The alarm pointer of a clock is driven by a trip wheel behind the dial. Design the hollow hub that joins the two.

Zero is the trip wheel's front face, measured toward the viewer. The wheel is 0.6 mm thick with a 4 mm bore. The dial's back is at 0.5 mm; it is 0.5 mm thick with a 4.1 mm hole. The pointer has a slit boss, 0.8 mm thick with a 3.2 mm bore, and is pushed on by hand. The hour hand begins at 2.6 mm. Inside, the hour pipe turns freely; it is 2.47 mm in diameter.

A dog on the hour wheel presses the trip wheel forward with 1.1 N, between radii 4.4 and 5.6 mm, and must not tilt it. Once in 12 hours the dog drops through a window in the wheel, which starts at radius 4 mm, and stands 0.1 mm proud in front. We need 20,000 a year.

The off-centre push of the dog decides the shape. A flange 11.5 mm across bears on the dial's back at radius 5.75 mm, just outside the dog's track, so the 1.1 N can't tip the wheel.

Between wheel and flange a 5.4 mm neck leaves a 0.2 mm gap. The dropped dog needs 0.1 mm of it, and the neck stays well inside the window.

In front, a 3.9 mm journal passes through the dial with 0.1 mm all round. It ends at 1.2 mm, where its shoulder keeps the pointer 0.2 mm off the dial. The pointer's seat is 3.24 mm, 0.04 mm over the boss's bore, so the slit springs open and grips. The pipe ends at 2 mm, clear of the hour hand. The 2.5 mm bore gives the hour pipe 0.03 mm of play.

I turn it from brass C260, because the rear spigot is spread behind the wheel and free-cutting brass could crack there.

The model, in OpenSCAD:

```openscad
// Alarm pipe. Its flange bears on the dial outside the dog's track, so that the dog can't tilt it.

$fn = 96;

WHEEL_T = 0.6;
BEARING = 2.5;
TIGHT = 0.024;
HAND_BORES = [1.2, 2.1, 3.2];
SPRUNG = 0.04;
LIP = 0.15;  // height of a staked rim
TRIP_BORE = 4;
DOG_R = 5;
TRIP_Z = -5.2;
DIAL_Z = -6.3;

staked = true;

// A round body from z upward; a step is [diameter, end].
module turned(z, steps, bore) {
    last = len(steps) - 1;
    rotate_extrude()
        polygon([
            [bore / 2, z],
            for (i = [0 : last])
                let (r = steps[i][0] / 2, start = i == 0 ? z : steps[i - 1][1])
                    each [[r, start], [r, steps[i][1]]],
            [bore / 2, steps[last][1]]
        ]);
}

// Diameter and height of a spigot's end, before or after it is spread.
function lip(d, bore, staked) =
    staked ? [d + 0.5, LIP]
           : [d, LIP * (pow(d + 0.5, 2) - pow(bore, 2)) / (pow(d, 2) - pow(bore, 2))];

// A round body from z = 0 upward, on a spigot that is staked behind a wall.
module stud(hole, wall, staked, steps, bore) {
    end = lip(hole + TIGHT, bore, staked);
    turned(-wall - end[1],
           concat([[end[0], -wall], [hole + TIGHT, 0]], steps),
           bore);
}

stud(
    TRIP_BORE, WHEEL_T, staked,
    [
        [5.4, 0.2],
        [2 * DOG_R + 1.5, TRIP_Z - WHEEL_T - DIAL_Z],
        [3.9, 1.2],
        [HAND_BORES[2] + SPRUNG, 2]
    ],
    bore = BEARING
);
```
